- A round trim disc for each side of a toy robot's backpack. It also fills a hole on the joint between the two backpack shells.
- Datum: the hole's axis and the outer face of the pad around it.
- Pad: 16 mm across, nearly flat, falling 0.15 mm toward its rim. The wall is 1.7 mm thick.
- Hole: 5.3 mm, half in each shell. The shells close on it from both sides, square to the hole's axis.
- Inside, a circuit board's edge lies 4.4 mm behind the pad's face.
- Children will pick at the edge, and it must stay on after drops. The shells are opened to change a cell, and the disc has to survive that.
- 400,000 a year.

Because the hole is split between two shells, the disc can be trapped instead of glued, and it comes free unharmed when the backpack is opened.

It is an ABS moulding shaped like a collar stud. The outer disc is 14 mm across and domed to 2.2 mm, so the pad shows as an even border. A 5 mm neck passes the 5.3 mm hole, and an 8 mm head behind the wall laps it by 1.35 mm all round. The groove between disc and head is 1.95 mm wide for the 1.7 mm wall, enough for the shells to close without force.

The head ends 3.1 mm behind the pad's face, 1.3 mm short of the board. A blind bore of about 2.5 mm thins the neck, which would otherwise leave a sink mark in the dome. The groove lies across the draw and costs two side cores. The trapped joint can't work without it.

The part in CadQuery (millimetres):

```python
"""Backpack disc."""

import cadquery as cq

WALL = 1.7
PACK_DISC_D = 14

r = PACK_DISC_D / 2
rim = (r - 0.05, 1.1)
crown = (r / 2, 2.2)

# A profile of (radius, place along the axis), revolved.
profile = (
    cq.Sketch()
    .polygon([
        (r, 0.05), rim, crown, (0, 2.2), (0, 0.3), (1.2, 0.3),
        (1.3, -WALL - 1.4), (4, -WALL - 1.4), (4, -WALL - 0.2),
        (2.5, -WALL - 0.2), (2.5, 0.05), (r, 0.05),
    ])
    .vertices(cq.selectors.NearestToPointSelector((*rim, 0)))
    .fillet(0.5)
    .reset()
    .vertices(cq.selectors.NearestToPointSelector((*crown, 0)))
    .fillet(6)
    .reset()
)

result = cq.Workplane("XZ").placeSketch(profile).revolve(360, (0, 0, 0), (0, 1, 0))
```
